Keep a motor coil's wire off the steel on one side of its stator tooth, at 200 V class and up to 130 °C. With x along the tooth from the motor's axis, the steel flank lies at y = 2.1 from x = 15.9, where the tip flares out at 45 degrees to y = 2.6, to a yoke face at x = 24.3, with a 0.3 mm fillet between them; the yoke face ends at the next tooth's joint, y = 6.5. The core is 45 mm high, plastic end pieces 0.6 mm thick continue the tooth at both ends, set back 0.06 mm, and carry an inner cheek at the tip whose coil side is at x = 16.05; 0.61 mm wire is wound tightly over the whole; the yearly need is 2.4 million.

Every tenth of a millimetre here is lost to copper, which rules out a moulded wall. Polyester film of 0.25 mm insulates, stands 130 °C and is cheap by the million. It is formed hot over a bar of the slot's section and trimmed.

The film follows the flank and turns along the yoke to y = 6.2, which leaves a little room before the joint, so it isn't pinched when the teeth close into a ring. Its outer bend radius of 0.45 mm clears the steel's 0.3 mm fillet, and the film can lie flat on both faces.

At the tip a 1.5 mm lip stands at 105 degrees to the flank and keeps the first turns off the flared steel. The liner is 46 mm long, so it stands 0.5 mm out of the core at each end and laps the end pieces. The wire then crosses no bare steel at the core's ends.

The part in CadQuery (millimetres):

```python
"""Slot liner."""

import math
import cadquery as cq

SHEET = 0.5
SHEETS = 90
STACK = SHEET * SHEETS
TOOTH_W = 4.2
YOKE_AT = 24.3
LINER_T, LINER_R, LINER_WING, LINER_LIP, LINER_LIP_ANGLE = 0.25, 0.2, 6.2, 1.5, 105
LINER_LAP = 0.5
INNER_CHEEK = (15.2, 16.05, 7.8, 3.3)


def polar(r, degrees):
    return r * math.cos(math.radians(degrees)), r * math.sin(math.radians(degrees))


def liner_line(offset):
    """A line along the film, from the tooth's flare along its flank to the yoke, offset from its middle into the slot."""
    y, knee = TOOTH_W / 2 + LINER_T / 2, INNER_CHEEK[1] - LINER_T / 2
    lip = polar(LINER_LIP, LINER_LIP_ANGLE)
    side = polar(offset, LINER_LIP_ANGLE - 90)
    miter = offset / math.tan(math.radians(LINER_LIP_ANGLE / 2))
    yoke = YOKE_AT - LINER_T / 2 - offset
    return [
        (knee + lip[0] + side[0], y + lip[1] + side[1]),
        (knee + miter, y + offset),
        (yoke, y + offset),
        (yoke, LINER_WING),
    ]


liner = (
    cq.Workplane("XY")
    .workplane(offset=-LINER_LAP)
    .polyline(liner_line(-LINER_T / 2) + liner_line(LINER_T / 2)[::-1])
    .close()
    .extrude(STACK + 2 * LINER_LAP)
)
# inside of the two bends, then the outside
liner = liner.edges("|Z").edges("<<Y[-2]").fillet(LINER_R)
liner = liner.edges("|Z").edges("<Y").fillet(LINER_R + LINER_T)

result = liner
```
